This part joins the two end shields of a fan-cooled servo motor, holds its stator and passes the heat to air blown along its outside. The datum is the front joint face.

The shields are 192 mm square with corners clipped 21, and stand 296 apart. Each has a 181 mm recess, 6.5 deep, with a 2 mm O-ring, and four M8 screws on a 215 circle that reach in 19. The stator stack, 175.34 ±0.065 across, lies from 80 to 250 and enters from the rear; its winding heads are 162 across.

On top, a connector is centred at 239, with M5 screws on a 76 square. Three 6 mm leads, 13 apart, rise to it at 264. An M6 earth screw sits at 218, 19 off centre. M5 screws for the shroud enter the lower corners at 63 and 258. A plate on one side takes 2.5 mm rivets at 7.5 and 72.5, 41 above the axis.

Peak torque is 140 N m, with the housing at about 118 °C. We need 1,500 a year.

One cross-section serves the full length, so an extruded 6063-T6 profile suits it; ends, seat and holes are machined afterwards. Aluminium also spreads the heat well.

The stator is held by a shrink fit in a 175 H6 seat. The loosest pair is 0.25 mm tight; at 118 °C the difference in expansion takes 0.20 and leaves 0.05. For assembly, 160 °C opens the seat by about 0.58 mm, more than the tightest 0.405. A shoulder at 80 mm sets the stack's place, with a 4 mm relief for the hone.

Hollows lighten the corners round solid screw ports. They begin outside a 187 mm circle, so the end face backs the O-ring all round. The middle 86 mm of each side stays solid, which gives the connector's screws and the rivets full metal.

The lead slot, 48 x 26 mm, starts where the stack ends. The earth screw gets a milled, bare pad.

The part in CadQuery (millimetres):

```python
"""Housing, built along z from its front joint face, with y up.

Names that end in _X, and the first number of TYPE_AT, count from the motor's mounting face, 72 in front of that joint face.
"""

import math
import cadquery as cq

FRAME, CLIP = 192, 21
HALF = FRAME / 2
BOLT_CIRCLE = 215
LEAD_IN = 0.5
PITCH = {3: 0.5, 4: 0.7, 5: 0.8, 6: 1, 8: 1.25, 12: 1.75, 50: 1.5}
CORE = {3: 2.5, 4: 3.3, 5: 4.2, 6: 5, 8: 6.8, 12: 10.2}  # tap drills
WIDE_FIT = 0.1
HOUSING_X = 72
REAR_X = 368
HOUSING_L = REAR_X - HOUSING_X
REGISTER_D, REGISTER_L = 181, 6
HOUSING_BORE, WALL = 172, 3  # as extruded
TUBE_D = 187  # the hollows begin outside the glands, so that the end faces back the O-rings all round
SOLID_HALF, PORT_R, HOLLOW_R = 43, 7.5, 1.5
SEAT_RELIEF_D, SEAT_RELIEF_L = 175.2, 4  # run-out for the hone at the stator's shoulder
TIE_THREAD = 21
SLOT_X, SLOT_L, SLOT_W, SLOT_R = 335, 26, 48, 8  # way for the power leads
EARTH_X, EARTH_Y = 290, 19  # M6, right through the wall
EARTH_PAD_W, EARTH_PAD_DEPTH = 13, 0.3  # milled bright under the lug, and masked against paint
THROUGH_WALL = 12
TOP_THREAD = 10.5
STACK_X = 152
STATOR_D = 175
FEET_X = (135, 330)  # a spacer in each lower chamfer, where two folds stiffen the sheet
FRAME_CORNER = (FRAME - CLIP) / math.sqrt(2)
BIG_LUG = (6, 11, 1.1, 7)
LUG_L = 14
POWER_X = 311
POWER_SPAN = 76
RIVET_D = 2.5
TYPE_PLATE = (75, 27, 65)
TYPE_AT = (112, 41)
DRIVE_RIVET_L = 5


def polar(radius, angle):
    return radius * math.cos(math.radians(angle)), radius * math.sin(math.radians(angle))


def circle_of(diameter, count, start=0):
    return [polar(diameter / 2, start + 360 * k / count) for k in range(count)]


def square_of(span, across=None):
    return [(i * span / 2, j * (across or span) / 2) for i, j in ((1, 1), (-1, 1), (-1, -1), (1, -1))]


def lean(height, angle):
    return height * math.tan(math.radians(angle))


def revolved(points):
    """Radius and height, revolved about z."""
    return cq.Workplane("XZ").polyline(points).close().revolve(360, (0, 0, 0), (0, 1, 0))


def ring(outer, inner, z0, z1):
    return revolved([(inner / 2, z0), (outer / 2, z0), (outer / 2, z1), (inner / 2, z1)])


def octagon(half, top, bottom, clip):
    return [(half - clip, -bottom), (half, clip - bottom), (half, top - clip), (half - clip, top),
            (clip - half, top), (-half, top - clip), (-half, clip - bottom), (clip - half, -bottom)]


def drilled(thread, depth):
    """Depth of the full drill diameter under a thread of that depth."""
    return depth + 2.5 * PITCH[thread]


def blind_hole(d, depth):
    """Down from z = 0, with the point of a 140 degree drill."""
    return revolved([(0, 0), (d / 2, 0), (d / 2, -depth), (0, -depth - lean(d / 2, 20))])


def tapped_hole(thread, depth):
    """Down from z = 0: the thread at its major diameter, then the drilled hole."""
    r, bottom = CORE[thread] / 2, drilled(thread, depth)
    return revolved([(0, 0), (thread / 2, 0), (thread / 2, -depth), (r, -depth), (r, -bottom), (0, -bottom - lean(r, 20))])


def on_top(z=0, across=0):
    """On the top face of a piece that is built along z; local x runs along the piece."""
    return cq.Workplane("ZX", origin=(across, HALF, z))


def on_chamfer(side, radius):
    """On a lower chamfer of a piece that is built along z, pointing outward; local x runs along the piece."""
    way = cq.Vector(side, -1, 0).normalized()
    return cq.Workplane(cq.Plane(way * radius, (0, 0, 1), way))


def holes(tool, face, points):
    """The same hole at each of the points on a face."""
    return face.pushPoints(points).eachpoint(lambda place: tool.val().moved(place), True)


FRAME_OUTLINE = octagon(HALF, HALF, HALF, CLIP)
CORNERS = circle_of(BOLT_CIRCLE, 4, 45)
POWER_HOLES = [(POWER_X + x, y) for x, y in square_of(POWER_SPAN)]
TYPE_RIVETS = [(TYPE_AT[0] + x, TYPE_AT[1]) for x, _ in circle_of(TYPE_PLATE[2], 2)]


def needs_rounding(edge):
    """All corners of the hollows, but not where a port's flank runs smoothly into its arc."""
    at = edge.Center()
    off_port = abs(math.dist((abs(at.x), abs(at.y)), CORNERS[0]) - PORT_R) > 1e-3
    return off_port or math.hypot(at.x, at.y) < BOLT_CIRCLE / 2


def extrusion():
    """The extruded profile: a tube in a square skin, with a screw port and two hollows in each corner"""
    hollows = (
        cq.Workplane()
        .polyline(octagon(*[HALF - WALL] * 3, CLIP - WALL * (2 - math.sqrt(2)))).close()
        .extrude(HOUSING_L)
        .cut(cq.Workplane().circle(TUBE_D / 2).extrude(HOUSING_L))
        .cut(cq.Workplane().rect(2 * SOLID_HALF, FRAME).extrude(HOUSING_L))
        .cut(cq.Workplane().rect(FRAME, 2 * SOLID_HALF).extrude(HOUSING_L))
        .cut(cq.Workplane().polarArray(BOLT_CIRCLE / 2, 45, 360, 4).rect(CLIP * 2, WALL).extrude(HOUSING_L))
        .cut(cq.Workplane().polarArray(BOLT_CIRCLE / 2 + PORT_R, 45, 360, 4).slot2D(4 * PORT_R, 2 * PORT_R).extrude(HOUSING_L))
        .edges("|Z").filter(needs_rounding).fillet(HOLLOW_R)
    )
    return (
        cq.Workplane()
        .circle(HOUSING_BORE / 2)
        .polyline(FRAME_OUTLINE).close()
        .extrude(HOUSING_L)
        .cut(hollows)
    )


spigot, seat = (REGISTER_D - WIDE_FIT) / 2, STATOR_D / 2
tie, top = tapped_hole(8, TIE_THREAD), tapped_hole(5, TOP_THREAD)
rivet_hole = blind_hole(RIVET_D, DRIVE_RIVET_L + 1)

housing = extrusion()
for face, end, way in ((0, -REGISTER_L, 1), (HOUSING_L, HOUSING_L + REGISTER_L, -1)):
    housing = housing.union(revolved([(HOUSING_BORE / 2, face), (spigot, face), (spigot, end + way * LEAD_IN), (spigot - LEAD_IN, end), (HOUSING_BORE / 2, end)]))

# the stator's seat ends in a shoulder
end, shoulder = HOUSING_L + REGISTER_L, STACK_X - HOUSING_X
housing = (
    housing
    .cut(revolved([(0, shoulder), (seat, shoulder), (seat, end - LEAD_IN), (seat + LEAD_IN, end), (0, end)]))
    .cut(ring(SEAT_RELIEF_D, HOUSING_BORE, shoulder, shoulder + SEAT_RELIEF_L))
)

housing = (
    housing
    .cut(holes(tie, cq.Workplane("YX"), CORNERS))
    .cut(holes(tie, cq.Workplane("XY", origin=(0, 0, HOUSING_L)), CORNERS))
    .cut(on_top(SLOT_X - HOUSING_X).rect(SLOT_L, SLOT_W).extrude(-20).edges("|Y").fillet(SLOT_R))
    .cut(holes(top, on_top(), [(x - HOUSING_X, y) for x, y in POWER_HOLES]))
)
for side in (-1, 1):
    housing = housing.cut(holes(top, on_chamfer(side, FRAME_CORNER), [(x - HOUSING_X, 0) for x in FEET_X]))

housing = (
    housing
    .cut(on_top(EARTH_X - HOUSING_X, EARTH_Y).circle(BIG_LUG[0] / 2).extrude(-THROUGH_WALL))
    .cut(on_top(EARTH_X + LUG_L / 2 - HOUSING_X, EARTH_Y).slot2D(LUG_L + EARTH_PAD_W, EARTH_PAD_W).extrude(-EARTH_PAD_DEPTH))
    .cut(holes(rivet_hole, cq.Workplane("ZY", origin=(-HALF, 0, 0)), [(x - HOUSING_X, y) for x, y in TYPE_RIVETS]))
)

result = housing
```
